A model engine is started from the front of its flywheel, either by a 2 mm cord wound on this part or by a drill. The drill's bit has a 6 mm nose and a cross pin 3 mm thick and 9 mm long; the nose reaches 10 mm beyond the pin. The part sits on the flat end of the flywheel's 24 mm hub, which has three M1.6 threads, 3.9 mm deep, equally spaced on a 9.8 mm radius. The crank's end lies 0.9 mm below that face. Allow for 1.5 N m if the engine kicks back. The screws have 3 mm heads. The part stays in view, and 300 are made a year.

Cord and bit share one axis, so I put grooves round the outside and the bit's seat in the front end. The part is turned from 6061 aluminium, then its flange and notches are milled.

The barrel is 15.5 mm in diameter, which clears the screw heads by 0.55 mm. Four half-round grooves fit the 2 mm cord. With 16 mm of length and a 6.6 mm bore right through, the nose has room.

The notches are 3.2 mm wide and 4 mm deep, so the pin drops in fully. It bears on about 1.2 mm at each end: 1.5 N m / (2 × 3.9 mm) = 192 N over 3.6 mm², or 53 MPa. The thinnest wall is 0.95 mm, between a notch's end and the front groove.

The 1.8 mm flange is cut to three lobes within the hub's diameter. Its clearance holes alone centre the pulley, so slight runout is accepted.

The part in FreeCAD (millimetres):

```python
"""Starter pulley."""

import math
import FreeCAD as App
import Part
from FreeCAD import Vector

CLEAR = {1.6: 1.8, 2: 2.2, 2.5: 2.7, 3: 3.4}
PULLEY_D, PULLEY_L, PULLEY_FLANGE_T, PULLEY_SCREW_R, PULLEY_ANGLE = 15.5, 16, 1.8, 9.8, 18


def polar(r, angle):
    return r * math.cos(math.radians(angle)), r * math.sin(math.radians(angle))


PULLEY_SCREWS = [polar(PULLEY_SCREW_R, PULLEY_ANGLE + 120 * k) for k in range(3)]
PULLEY_BORE, NOTCH_DEPTH, PULLEY_GROOVE_D, PULLEY_GROOVES = 6.6, 4, 2, [4, 6.7, 9.4, 12.1]

corners = [polar(r, PULLEY_ANGLE + 60 * k) for k, r in enumerate([PULLEY_SCREW_R + 3, PULLEY_D / 2 + 0.7] * 3)]
outline = Part.makePolygon([Vector(x, y, 0) for x, y in corners + corners[:1]])
flange = Part.Face(outline).extrude(Vector(0, 0, PULLEY_FLANGE_T))
flange = flange.makeFillet(2, [e for e in flange.Edges if e.BoundBox.ZLength > PULLEY_FLANGE_T / 2])
flange = flange.cut([Part.makeCylinder(CLEAR[1.6] / 2, PULLEY_FLANGE_T, Vector(x, y, 0)) for x, y in PULLEY_SCREWS])

drum = Part.makeCylinder(PULLEY_D / 2, PULLEY_L)
drum = drum.makeChamfer(0.3, [e for e in drum.Edges if e.BoundBox.ZMin > PULLEY_L / 2])
grooves = [Part.makeTorus(PULLEY_D / 2, PULLEY_GROOVE_D / 2, Vector(0, 0, z)) for z in PULLEY_GROOVES]

# notches for the starting bit's cross pin
r = 3.2 / 2
x = 11.6 / 2 - r
slot = Part.Wire([
    Part.LineSegment(Vector(-x, -r, PULLEY_L), Vector(x, -r, PULLEY_L)).toShape(),
    Part.Arc(Vector(x, -r, PULLEY_L), Vector(x + r, 0, PULLEY_L), Vector(x, r, PULLEY_L)).toShape(),
    Part.LineSegment(Vector(x, r, PULLEY_L), Vector(-x, r, PULLEY_L)).toShape(),
    Part.Arc(Vector(-x, r, PULLEY_L), Vector(-x - r, 0, PULLEY_L), Vector(-x, -r, PULLEY_L)).toShape(),
])
notches = Part.Face(slot).extrude(Vector(0, 0, -NOTCH_DEPTH))
notches.rotate(Vector(0, 0, 0), Vector(0, 0, 1), 50)

pulley = flange.fuse(drum.cut(grooves)).removeSplitter()
pulley = pulley.cut(Part.makeCylinder(PULLEY_BORE / 2, PULLEY_L)).cut(notches).removeSplitter()

result = pulley
Part.show(result)
```
